- Top half of the cage round a palm-sized drone with four rotors. It keeps hands off the blades and lets their air in.
- Datum: floor under the drone's centre, z up, angles from +x, mm.
- Rotors: four discs of 36.5 diameter, centres at radius 29.2, at 45° and every 90° on. They reach up to z 29.5.
- Lower cage: its rim ends at z 26.7, radius 55.0, 1.2 thick. It has eight pads 10 wide, every 45° from 0°; the slots between them are open at the top and continue into this part.
- Pegs on that rim: 1.5 diameter, 1.8 high, at radius 52.2, at 0, 90, 180 and 270°.
- Screws 1.4 × 6 come up at radius 52.2 on the diagonals, with their heads seated at z 25.3.
- It must not seat when turned by 45°.
- The 36.5 g drone falls 1 m, on any side: 0.36 J.
- Total height at most 55.
- 200,000 a year.

The part has to be open, light and tough, and at 200,000 a year it is injection moulded in ABS. I make it a dome 1.05 mm thick, cut into a lattice: four broad ribs of 3.2 mm run to the peg posts, and thinner bars from 1.2 mm share the load between them. The windows widen upward with 1.5° of draft, so the two mould halves shut on each other there. The rim's slots are open at the seam, so they need no slides either. The lattice must also keep a child's finger off the blades, whose tips turn about 9 mm below the outer face by the rim. With the main bars alone, the windows there would let a 10 mm rod through, and the next ones inward 9.4 mm. So three more bars of 1.2 mm in each eighth divide these windows. Beside the diagonal ribs the bar by the rim runs across, because one along the middle would leave gaps of over 8 mm. The inner knots stand at radius 25.0; at 27.4 the windows inside them would pass 8.3 mm. The widest window then passes about 7.5 mm, so an 8 mm rod stays out. This costs about 0.6 g, which leaves the fall at 0.36 J, and covers about 5 % of the dome's plan; the loss of lift is not measured.

Eight posts of 3.4 mm stand behind the pads. Four have 1.75 mm holes for the pegs. The other four have 1.1 mm pilots, in which the screws reach 4.6 mm past the seam. A peg cannot enter a pilot, so the cage seats only in the right positions. The crown is a plain disc at z 45.9, well inside the height limit. Flow fronts meet in the thin bars, and those weld lines are what the drop test must prove.

The part in build123d (millimetres):

```python
"""Upper cage."""

import functools
import math
from build123d import *
from build123d.topology.shape_core import SkipClean

DRAFT = 1.0
BAR_DRAFT = 1.5  # draft of the lattice
FIT_DRAFT = 0.7  # draft of the posts
SHUT_OFF = 3.0  # draft where steel shuts on steel
FLOOR_UP = (Align.CENTER, Align.CENTER, Align.MIN)


def polar(radius, degrees):
    return radius * math.cos(math.radians(degrees)), radius * math.sin(math.radians(degrees))


def lean(height, degrees=DRAFT):
    return height * math.tan(math.radians(degrees))


RIM_R = 55.0
RIM_IN_R = 53.4
RIM_SEAM_Z = 26.7
RIM_TOP_Z = 31.2
SLOT_TOP_Z = 29.9
SLOT_BOTTOM_Z = 23.2
SLOT_CORNER_R = 1.4
PAD_T, RIM_EDGE_R = 1.2, 0.25
PADS = 8
PAD_W = 10.0
POST_R = 52.2  # a post stands behind each pad
POST_D = 3.4
PEG_HOLE_D = 1.75
PEG_HOLE_DEPTH = 4.5
DOME_Z = 45.4
DOME_KNEE = (46.0, 38.5)
DOME_T = 1.05
CROWN_R, CROWN_RISE = 10.9, 0.5
BAR_BEVEL = 0.25
WINDOW_CORNER_R, WINDOW_REACH = 0.4, 9.0
RIB_W = 3.2
DIMPLE_R, DIMPLE_D, DIMPLE_DEPTH = 36.7, 1.8, 0.35
RIB_STEP_R, RIB_STEP_Z, RIB_STEP_W = 50.7, 35.3, 2.4
SHOULDER_R, SHOULDER_W = 51.7, 7.4  # the plate in which a broad rib ends
LATTICE_R = RIM_R + 2
SECTOR = 360 / PADS
INNER_KNOT = polar(25.0, SECTOR / 2)
OUTER_KNOT = polar(38.3, SECTOR / 2)
STAR_TIP = polar(36.9, SECTOR)
FORK = polar(52.0, SECTOR)
BARS = [  # one eighth of the lattice, from a broad rib to a diagonal one: from, to, width
    ((0, 0), (LATTICE_R, 0), RIB_W),
    ((0, 0), polar(LATTICE_R, SECTOR), 1.6),
    (polar(50.5, SECTOR), polar(LATTICE_R, SECTOR), 2.4),
    ((18.4, 0), polar(11.2, SECTOR), 1.7),
    (polar(13.2, SECTOR / 2), polar(LATTICE_R, SECTOR / 2), 1.2),
    (INNER_KNOT, (37.9, 0), 1.4),
    (INNER_KNOT, STAR_TIP, 1.4),
    (OUTER_KNOT, (55.8, 0), 1.4),
    (OUTER_KNOT, FORK, 1.4),
    # Finger bars: with them no window lets an 8 mm rod through
    (polar(28.4, 13.5), polar(LATTICE_R, 13.5), 1.2),
    (polar(29.4, 34), polar(43.4, 34), 1.2),
    (polar(49.4, SECTOR / 2), polar(48.9, 41.7), 1.2),
]
STRAIGHT_ANGLES = (0, 90, 180, 270)
SCREW_L = 6.0
PILOT_D = 1.1
TIP_ROOM = 0.7
RIM_SCREW_Z = RIM_SEAM_Z - 1.4


def rim_r(z):
    """The rim's outside, which leans in from the seam both ways."""
    return RIM_R - lean(abs(z - RIM_SEAM_Z), SHUT_OFF)


def turned_copies(shape, angles):
    return [shape.rotate(Axis.Z, angle) for angle in angles]


@functools.cache
def dome_line(depth=0.0):
    """The dome's section from the axis to the rim, so far under its outer face."""
    with BuildLine() as line:
        top = TangentArc((0, DOME_Z - depth), (DOME_KNEE[0] - 0.3 * depth, DOME_KNEE[1] - 0.95 * depth), tangent=(1, 0))
        TangentArc(top @ 1, (RIM_IN_R + DOME_T - depth, RIM_TOP_Z), tangent=top % 1)
    return line.wire()


def dome_z(radius):
    """Height of the dome's outer face, inside the knee."""
    ball = (DOME_KNEE[0] ** 2 / (DOME_Z - DOME_KNEE[1]) + DOME_Z - DOME_KNEE[1]) / 2
    return DOME_Z - ball + math.sqrt(ball**2 - radius**2)


@functools.cache
def under_dome(depth):
    """All that lies under the dome's section at that depth, down to the seam."""
    line = dome_line(depth)
    foot = (RIM_IN_R + DOME_T - depth, RIM_TOP_Z)
    with BuildPart() as room:
        with BuildSketch(Plane.XZ):
            with BuildLine():
                add(line)
                Polyline(foot, (foot[0], RIM_SEAM_Z), (0, RIM_SEAM_Z), (0, DOME_Z - depth))
            make_face()
        revolve(axis=Axis.Z)
    return room.part


@functools.cache
def rim_slot():
    """The slot between two of the rim's pads."""
    spread = math.tan(math.radians(SECTOR / 2) - math.asin(PAD_W / 2 / RIM_R))
    with BuildPart() as slot:
        for reach in (RIM_IN_R - 4, RIM_R + 1):
            with BuildSketch(Plane.YZ.offset(reach)):
                with Locations((0, (SLOT_TOP_Z + SLOT_BOTTOM_Z) / 2)):
                    RectangleRounded(2 * reach * spread, SLOT_TOP_Z - SLOT_BOTTOM_Z, SLOT_CORNER_R)
        loft(ruled=True)
    return slot.part.rotate(Axis.Z, SECTOR / 2)


@functools.cache
def lattice_windows():
    """The eleven openings in an eighth of the dome, which widen upward from the height of their middles."""
    with BuildSketch() as eighth:
        Circle(LATTICE_R - 1)
        Circle(CROWN_R, mode=Mode.SUBTRACT)
        Polygon((0, 0), (2 * RIM_R, 0), polar(2 * RIM_R, SECTOR), align=None, mode=Mode.INTERSECT)
        for start, end, width in BARS:
            run = Vector(end) - Vector(start)
            with Locations(Location((Vector(start) + Vector(end)) / 2, math.degrees(math.atan2(run.Y, run.X)))):
                Rectangle(run.length, width, mode=Mode.SUBTRACT)
        Polygon((RIM_IN_R, 0), (LATTICE_R, 0), (LATTICE_R, SHOULDER_W / 2), (SHOULDER_R, SHOULDER_W / 2), align=None, mode=Mode.SUBTRACT)
        fillet(eighth.vertices(), WINDOW_CORNER_R)
    windows = []
    for outline in eighth.faces():
        middle = dome_z(outline.center().length) - DOME_T
        with BuildPart() as window:
            with BuildSketch(Plane.XY.offset(middle - WINDOW_REACH)):
                add(outline)
                offset(amount=-lean(WINDOW_REACH, BAR_DRAFT))
            extrude(amount=2 * WINDOW_REACH, taper=-BAR_DRAFT)
        windows.append(window.part)
    return windows


@functools.cache
def one_eighth():
    """The wedge between a broad rib and a diagonal one."""
    with BuildPart() as wedge:
        with BuildSketch():
            Polygon((0, 0), (2 * RIM_R, 0), polar(2 * RIM_R, SECTOR), align=None)
        extrude(amount=2 * DOME_Z)
    return wedge.part


def all_round(eighth):
    """An eighth, mirrored and turned to fill the circle."""
    return [*turned_copies(eighth, STRAIGHT_ANGLES), *turned_copies(eighth.mirror(Plane.XZ), STRAIGHT_ANGLES)]


def upper_cage_eighth():
    skin, hollow, post_limit = under_dome(0.0), under_dome(DOME_T), under_dome(DOME_T / 2)
    wedge, slot, windows = one_eighth(), rim_slot(), lattice_windows()
    with BuildPart() as rim:
        with BuildSketch(Plane.XZ) as band:
            Polygon((RIM_R - PAD_T, RIM_SEAM_Z), (RIM_R, RIM_SEAM_Z), (rim_r(RIM_TOP_Z), RIM_TOP_Z), (RIM_IN_R, RIM_TOP_Z), align=None)
            fillet(band.vertices().group_by(Axis.Y)[-1].sort_by(Axis.X)[-1], RIM_EDGE_R)
        revolve(axis=Axis.Z, revolution_arc=SECTOR)
        add(slot, mode=Mode.SUBTRACT)
    with BuildPart() as posts:
        with BuildSketch(Plane.XY.offset(RIM_SEAM_Z)):
            with Locations((POST_R, 0), polar(POST_R, SECTOR)):
                Circle(POST_D / 2)
        extrude(amount=DOME_Z - RIM_SEAM_Z, taper=-FIT_DRAFT)
        add(post_limit, mode=Mode.INTERSECT)
        add(wedge, mode=Mode.INTERSECT)
    with BuildPart() as eighth:
        add(skin)
        add(hollow, mode=Mode.SUBTRACT)
        split(bisect_by=Plane.XY.offset(RIM_TOP_Z))
        add(wedge, mode=Mode.INTERSECT)
        Cylinder(CROWN_R - 1.5, 2 * DOME_Z, align=FLOOR_UP, mode=Mode.SUBTRACT)
        # Lattice, its upper edges bevelled
        add(windows, mode=Mode.SUBTRACT)
        outside = [f for f in eighth.faces() if f.normal_at().Z > 0.5]
        walls = {e for f in eighth.faces() if abs(f.normal_at().Z) < 0.05 and 0.1 < math.degrees(math.atan2(f.center().Y, f.center().X)) < SECTOR - 0.1 for e in f.edges()}
        chamfer([e for f in outside for e in f.edges() if e in walls], BAR_BEVEL)
        add([rim.part, posts.part])
        # The broad rib has a dimple, and a step where it turns down to the rim
        with Locations((DIMPLE_R, 0, dome_z(DIMPLE_R) - DIMPLE_DEPTH)):
            Cylinder(DIMPLE_D / 2, 1, align=FLOOR_UP, mode=Mode.SUBTRACT)
        with Locations((RIB_STEP_R, 0, RIB_STEP_Z)):
            Box(RIM_R - RIB_STEP_R, RIB_STEP_W, 2, align=(Align.MIN, Align.CENTER, Align.MIN), mode=Mode.SUBTRACT)
        # A peg hole under the broad rib and a screw's pilot under the diagonal one, too narrow for a peg
        with Locations((POST_R, 0, RIM_SEAM_Z)):
            Cone(PEG_HOLE_D / 2, PEG_HOLE_D / 2 - lean(PEG_HOLE_DEPTH), PEG_HOLE_DEPTH, align=FLOOR_UP, mode=Mode.SUBTRACT)
        with Locations((*polar(POST_R, SECTOR), RIM_SEAM_Z)):
            Cylinder(PILOT_D / 2, RIM_SCREW_Z + SCREW_L + TIP_ROOM - RIM_SEAM_Z, align=FLOOR_UP, mode=Mode.SUBTRACT)
    return eighth.part


def crown():
    """The plain boss in the middle of the lattice."""
    edge = CROWN_R - 0.5
    with BuildPart() as boss:
        with BuildSketch(Plane.XZ):
            with BuildLine():
                top = TangentArc((0, DOME_Z + CROWN_RISE), (edge, dome_z(edge) - 0.05), tangent=(1, 0))
                under = TangentArc((0, DOME_Z + CROWN_RISE - DOME_T - 0.2), (edge, dome_z(edge) - DOME_T - 0.1), tangent=(1, 0))
                Line(top @ 0, under @ 0)
                Line(top @ 1, under @ 1)
            make_face()
        revolve(axis=Axis.Z)
    return boss.part


@functools.cache
def make_upper_cage():
    eighths, boss = all_round(upper_cage_eighth()), crown()
    with BuildPart() as cage, SkipClean():
        add([*eighths, boss], clean=False)
    return cage.part


result = make_upper_cage()
```
